- Closes the gear room of a model servo and hangs it in its tray. 1,500 a year; rain and dust.
- Datum: joint face below, middle of the 40 x 20 mm footprint.
- Output shaft at x -10: bearing 12 x 3, underside at height 11.5, 292 N sideways; ring seal 6 x 1 above.
- Pins at x 1 and 10: bushes 4.03 across, tops at 13.2. All axes within 0.03.
- Gear radii: 8.53 about x -10 up to 7.9; 7.81 about x 1 up to 0.5, and 7.38 up to 11.2; 7.3 about x 10 up to 2.4, 4.3 up to 7.7, and 2.36 up to 11.4.
- Shaft lug, 2.6 wide, radius 7.3, heights 7.9 to 10.5, points to -x at mid travel; stop it 95 degrees each way at 3.24 N m.
- Case lip: 1.2 high, inset 0.83, with 0.5 cord.
- Screws: M2 from below at ±17.5, ±7.5, reaching 7.1; M1.6 from above at -4, ±8.
- Tray holes: 49.5 x 10, 4.4 across.
- Label, sunk in the top: 14.6 square, 0.25 thick, middle at x 6.5.

Three axes within 0.03 mm decide how this cover is cut: the bearing seat and both bush seats open downward, so one milling set-up makes them all. It is 6061-T6, anodised; 1,500 a year does not pay for a die.

The output gear's room has a radius of 8.75, which leaves 0.22 mm round the gear and a 1.25 mm wall. The bearing is pressed into 11.99 mm, and a 7.6 mm pocket above squeezes the shaft's ring by a fifth.

The stop is a sector with flat walls. The lug bears on about 2.6 mm² at 6.6 mm radius, so stall gives 490 N and 190 MPa, under the alloy's yield of about 276.

The M2 threads start above the lip and hold 5.9 mm of screw. The roof is hollowed to 1 mm under the label recess to save mass, with 5.6 mm bosses left round the bushes. The tabs are 2.5 mm thick, their holes slotted to the ends.

CAD program (CadQuery, mm):

```python
"""Gear cover. Heights count from the servo's underside, so the joint face below lies at z = 25."""

import cadquery as cq
from math import cos, radians, sin, tan

LENGTH = 40
WIDTH = 20
HEIGHT = 41.4
CORNER_R = 1.2
UPPER_SEAM = 25
SHOULDER = 36.6
SEAM_BREAK, FINE_BREAK, EDGE_BREAK = 0.1, 0.2, 0.3
TAB_SPAN, TAB_Z, TAB_T, TAB_R, TAB_ROOT_R, TAB_BREAK_X = 54.5, 28.5, 2.5, 2.5, 0.2, 20.1
MOUNT_X, MOUNT_Y, MOUNT_D, MOUNT_SLOT = 49.5, 10, 4.4, 2.6  # standard servo tray, 49.5 x 10
PLATFORM_R, PLATFORM_TOP, PLATFORM_BEVEL = 9.2, 39.1, 1
LEDGE_TOP, LEDGE_END, LEDGE_R, SLOPE_FOOT = 37.6, 19.2, 0.6, 17.3
BOSS_STEPS, BOSS_BEVEL = ((15, 40.3), (10.6, HEIGHT)), 0.6
LABEL_X = 6.5
LABEL_SIDE = 15
LABEL_R = 1.1
LABEL_DEPTH = 0.4
TOP_SCREW_X, TOP_SCREW_Y, TOP_SCREW_SEAT, TOP_RECESS_D = -4, 8, 34.8, 3.2
OUTPUT_X = -10
LEAD_IN = 0.3
LIP_INSET = 0.8
LIP_H = 1.2
REBATE_W = 0.35
REBATE_H = 0.65
SCREW_INSET = 2.5
M2 = 2
M2_DRILL = 1.6
M2_THREAD = 7
M2_HOLE = 8.4
M16_CLEAR = 1.8
MODULE_2, PINION_2_TEETH, WHEEL_3_TEETH = 0.4, 9, 36
MODULE_3, PINION_3_TEETH, OUTPUT_WHEEL_TEETH = 0.5, 11, 33
CENTRE_X = OUTPUT_X + MODULE_3 * (PINION_3_TEETH + OUTPUT_WHEEL_TEETH) / 2
MOTOR_X = CENTRE_X + MODULE_2 * (PINION_2_TEETH + WHEEL_3_TEETH) / 2
FACE_1, FACE_2, FACE_3, FACE_4, WHEEL_GAP = 1.1, 1.6, 3, 5.2, 0.3
GEAR_1_Z, END_PLAY = 24.4, 0.1
BUSH_D = 4
BUSH_H = 1.9
UPPER_BEARING_D, UPPER_BEARING_WIDTH = 12, 3
BEARING_GRIP = 0.01
RELIEF_STEP = 0.7
RELIEF_H = 0.2
SEAL_POCKET_D = 7.6
SEAL_POCKET_H = 1.4
SHAFT_HOLE_D = 6.2
STOP_W = 2.6
TRAVEL = 95
ROOM_WALL, GEAR_1_ROOM_R, GEAR_3_ROOM_R, ROOM_END, ROOM_R, THREAD_COLUMN_R = 1.25, 8, 7.52, 15.5, 2.6, 1.9
LOW_CEILING, END_CEILING, STOP_CEILING, CEILING, HIGH_CEILING = 33.3, 35.5, 35.8, 36.5, 37.7
BEARING_WAY_D, BUSH_BOSS_D, SMALL_R = 12.3, 5.6, 1.3
SCREW_X, SCREW_Y = LENGTH / 2 - SCREW_INSET, WIDTH / 2 - SCREW_INSET
CASE_SCREWS = [(sx * SCREW_X, sy * SCREW_Y) for sx, sy in ((1, 1), (-1, 1), (-1, -1), (1, -1))]
TOP_SCREWS = [(TOP_SCREW_X, side * TOP_SCREW_Y) for side in (-1, 1)]
MOUNT_HOLES = [(sx * MOUNT_X / 2, sy * MOUNT_Y / 2) for sx in (-1, 1) for sy in (-1, 1)]
UPPER_LIP = UPPER_SEAM + LIP_H
TAB_TOP = TAB_Z + TAB_T
WHEEL_2_Z = GEAR_1_Z + FACE_1 + WHEEL_GAP
OUTPUT_Z = WHEEL_2_Z + FACE_2 + WHEEL_GAP
WHEEL_TOP = OUTPUT_Z + FACE_4
WHEEL_3_Z = WHEEL_TOP + WHEEL_GAP
GEAR_TOP = WHEEL_3_Z + FACE_3
SEAL_Z = CEILING + UPPER_BEARING_WIDTH
UPPER_SEAT_D = UPPER_BEARING_D - BEARING_GRIP
UPPER_RELIEF_D = UPPER_BEARING_D - 2 * RELIEF_STEP
COVER_BUSH_Z = GEAR_TOP + END_PLAY


def level(z):
    return cq.Workplane("XY", origin=(0, 0, z))


def bores(places, d, z0, z1):
    """Flat-ended holes between two heights."""
    return level(z0).pushPoints(places).circle(d / 2).extrude(z1 - z0)


def sinks(places, d, z, way, size=LEAD_IN):
    """Chamfers at the mouths of holes that open upward (way 1) or downward (way -1)."""
    cone = cq.Solid.makeCone(d / 2 + size, d / 2, size)
    cone = cone.rotate(cq.Vector(0, 0, 0), cq.Vector(1, 0, 0), 90 + 90 * way)
    return level(z).pushPoints(places).eachpoint(lambda loc: cone.moved(loc), True)


def tapped(places, d, drill, thread, depth, z):
    """Blind tapped holes that open downward, with the drill's point."""
    point = cq.Solid.makeCone(drill / 2, 0, drill / 2 * tan(radians(20)))
    return (
        bores(places, d, z, z + thread)
        .union(bores(places, drill, z, z + depth))
        .union(level(z + depth).pushPoints(places).eachpoint(lambda loc: point.moved(loc), True))
    )


def case_block(z, height, inset=0):
    """The footprint, or a lip or rebate inside it, whose corners turn about the screws."""
    return (
        level(z)
        .rect(LENGTH - 2 * inset, WIDTH - 2 * inset)
        .extrude(height)
        .edges("|Z")
        .fillet(SCREW_INSET - inset if inset else CORNER_R)
    )


def round_nosed(z, x, r, end):
    """An outline with a half round about x, and straight sides from there to the end."""
    return (
        level(z)
        .moveTo(x, -r)
        .lineTo(end, -r)
        .lineTo(end, r)
        .lineTo(x, r)
        .threePointArc((x - r, 0), (x, -r))
        .close()
    )


def motor_end_room():
    """The cover is a plain shell between the top screws and the corner screws at the label end."""
    start, end = CENTRE_X - ROOM_R, LENGTH / 2 - ROOM_WALL
    return (
        level(UPPER_SEAM)
        .moveTo((start + end) / 2, 0)
        .rect(end - start, WIDTH - 2 * ROOM_WALL)
        .extrude(END_CEILING - UPPER_SEAM)
        .cut(bores(CASE_SCREWS, 2 * THREAD_COLUMN_R, UPPER_SEAM, END_CEILING))
        .edges("|Z")
        .fillet(ROOM_R)
    )


def wheel_room():
    """The way of the first wheel, and the room of the output gear."""
    return bores([(CENTRE_X, 0)], 2 * GEAR_1_ROOM_R, UPPER_SEAM, LOW_CEILING).union(
        bores([(OUTPUT_X, 0)], WIDTH - 2 * ROOM_WALL, UPPER_SEAM, LOW_CEILING)
    )


def upper_room():
    """The room of the third wheel, and the way of the upper bearing."""
    return (
        round_nosed(UPPER_SEAM, CENTRE_X, GEAR_3_ROOM_R, ROOM_END)
        .extrude(CEILING - UPPER_SEAM)
        .edges("|Z and >X")
        .fillet(ROOM_R)
        .union(bores([(OUTPUT_X, 0)], BEARING_WAY_D, UPPER_SEAM, CEILING))
    )


def ceiling_room():
    """It lightens the roof under the label, and leaves the bosses of the bushes standing."""
    boss_r = BUSH_BOSS_D / 2
    return (
        level(UPPER_SEAM)
        .moveTo(CENTRE_X, boss_r)
        .lineTo(CENTRE_X, GEAR_3_ROOM_R)
        .lineTo(ROOM_END, GEAR_3_ROOM_R)
        .lineTo(ROOM_END, -GEAR_3_ROOM_R)
        .lineTo(CENTRE_X, -GEAR_3_ROOM_R)
        .lineTo(CENTRE_X, -boss_r)
        .threePointArc((CENTRE_X + boss_r, 0), (CENTRE_X, boss_r))
        .close()
        .moveTo(MOTOR_X, 0)
        .circle(boss_r)
        .extrude(HIGH_CEILING - UPPER_SEAM)
        .edges("|Z and >X")
        .fillet(ROOM_R)
        .edges("|Z and <X")
        .fillet(SMALL_R)
    )


def stop_room():
    """The sector in which the stop lug swings; the lug lies flat on its walls at both ends of the travel."""
    room_r = WIDTH / 2 - ROOM_WALL
    apex_x = OUTPUT_X + STOP_W / 2 / sin(radians(TRAVEL))
    rays = [
        (apex_x + WIDTH * cos(radians(a)), WIDTH * sin(radians(a)))
        for a in (TRAVEL - 180, 0, 180 - TRAVEL)
    ]
    wedge = level(UPPER_SEAM).polyline([(apex_x, 0), *rays]).close().extrude(STOP_CEILING - UPPER_SEAM)
    return (
        bores([(OUTPUT_X, 0)], 2 * room_r, UPPER_SEAM, STOP_CEILING)
        .cut(wedge)
        .edges("|Z and >X")
        .fillet(SMALL_R)
    )


mount_slots = (
    cq.Sketch()
    .push(MOUNT_HOLES)
    .circle(MOUNT_D / 2)
    .reset()
    .rarray(TAB_SPAN, MOUNT_Y, 2, 2)
    .rect(TAB_SPAN - MOUNT_X, MOUNT_SLOT)
    .reset()
    .clean()
)
tabs = (
    level(TAB_Z)
    .rect(TAB_SPAN, WIDTH)
    .extrude(TAB_T)
    .edges("|Z")
    .fillet(TAB_R)
    .edges(">Z")
    .chamfer(FINE_BREAK)
    .union(level(TAB_Z).rect(2 * TAB_BREAK_X, WIDTH).extrude(TAB_T))
    .cut(level(TAB_Z).placeSketch(mount_slots).extrude(TAB_T))
    .cut(sinks(MOUNT_HOLES, MOUNT_D, TAB_TOP, 1, FINE_BREAK))
)

blends = (
    level(TAB_Z)
    .rect(TAB_SPAN, 2 * WIDTH)
    .extrude(TAB_T)
    .union(case_block(TAB_TOP, TAB_T))
    .edges(cq.selectors.BoxSelector(
        (-LENGTH / 2 - 1, -WIDTH / 2 - 1, TAB_TOP - 0.01),
        (LENGTH / 2 + 1, WIDTH / 2 + 1, TAB_TOP + 0.01),
    ))
    .fillet(TAB_ROOT_R)
    .intersect(level(TAB_TOP).rarray(LENGTH, 1, 2, 1).box(CORNER_R, WIDTH - 2 * FINE_BREAK, TAB_T))
)

# Slope down to the ledge at the label end
drop = PLATFORM_TOP - LEDGE_TOP
slope = (
    cq.Workplane("XZ")
    .polyline([
        (SLOPE_FOOT - drop, PLATFORM_TOP), (SLOPE_FOOT, LEDGE_TOP),
        (LENGTH, LEDGE_TOP), (LENGTH, PLATFORM_TOP),
    ])
    .close()
    .extrude(WIDTH, both=True)
)
platform = (
    round_nosed(SHOULDER, OUTPUT_X, PLATFORM_R, LEDGE_END)
    .extrude(PLATFORM_TOP - SHOULDER)
    .edges(">Z")
    .chamfer(PLATFORM_BEVEL)
    .cut(slope)
    .edges("|Z and >X")
    .fillet(LEDGE_R)
)

cover = (
    case_block(UPPER_SEAM, SHOULDER - UPPER_SEAM)
    .edges(">Z")
    .chamfer(EDGE_BREAK)
    .union(tabs)
    .union(blends)
    .union(platform)
)

# Stepped bearing boss
for d, top in BOSS_STEPS:
    cover = cover.union(bores([(OUTPUT_X, 0)], d, PLATFORM_TOP, top).edges(">Z").chamfer(BOSS_BEVEL))

# Label recess
label = (
    level(PLATFORM_TOP - LABEL_DEPTH)
    .moveTo(LABEL_X, 0)
    .rect(LABEL_SIDE, LABEL_SIDE)
    .extrude(LABEL_DEPTH)
    .edges("|Z")
    .fillet(LABEL_R)
)
cover = (
    cover.cut(label)
    .edges(cq.selectors.BoxSelector(
        (LABEL_X - LABEL_SIDE / 2 - 0.1, -LABEL_SIDE / 2 - 0.1, PLATFORM_TOP - 0.01),
        (LABEL_X + LABEL_SIDE / 2 + 0.1, LABEL_SIDE / 2 + 0.1, PLATFORM_TOP + 0.01),
    ))
    .chamfer(SEAM_BREAK)
)

# Recesses of the two top screws
cover = (
    cover.cut(bores(TOP_SCREWS, TOP_RECESS_D, TOP_SCREW_SEAT, PLATFORM_TOP))
    .cut(sinks(TOP_SCREWS, TOP_RECESS_D, PLATFORM_TOP, 1, FINE_BREAK))
    .cut(bores(TOP_SCREWS, M16_CLEAR, UPPER_SEAM, TOP_SCREW_SEAT))
)

# What the lip and the seal of the shell below take out of the shell above
joint_recess = case_block(UPPER_SEAM, LIP_H, LIP_INSET).union(
    case_block(UPPER_SEAM, REBATE_H, LIP_INSET - REBATE_W)
)
cover = (
    cover.cut(joint_recess)
    .faces("<Z")
    .edges(cq.selectors.BoxSelector(
        (-LENGTH / 2 + 0.1, -WIDTH / 2 + 0.1, UPPER_SEAM - 0.1),
        (LENGTH / 2 - 0.1, WIDTH / 2 - 0.1, UPPER_SEAM + 0.1),
        boundingbox=True,
    ))
    .chamfer(FINE_BREAK)
)

# Gear rooms and the stop's sector
for room in (wheel_room(), motor_end_room(), stop_room(), upper_room(), ceiling_room()):
    cover = cover.cut(room)

# Seats of bearing, shaft seal and bushes, and the threads of the case screws
for d, top in (
    (UPPER_SEAT_D, SEAL_Z),
    (UPPER_RELIEF_D, SEAL_Z + RELIEF_H),
    (SEAL_POCKET_D, SEAL_Z + SEAL_POCKET_H),
    (SHAFT_HOLE_D, HEIGHT),
):
    cover = cover.cut(bores([(OUTPUT_X, 0)], d, CEILING, top))
cover = (
    cover.cut(sinks([(OUTPUT_X, 0)], UPPER_SEAT_D, CEILING, -1, (BEARING_WAY_D - UPPER_SEAT_D) / 2))
    .cut(bores([(CENTRE_X, 0), (MOTOR_X, 0)], BUSH_D, CEILING, COVER_BUSH_Z + BUSH_H))
    .cut(sinks([(CENTRE_X, 0), (MOTOR_X, 0)], BUSH_D, CEILING, -1))
    .cut(tapped(CASE_SCREWS, M2, M2_DRILL, M2_THREAD, M2_HOLE, UPPER_LIP))
)

result = cover
```
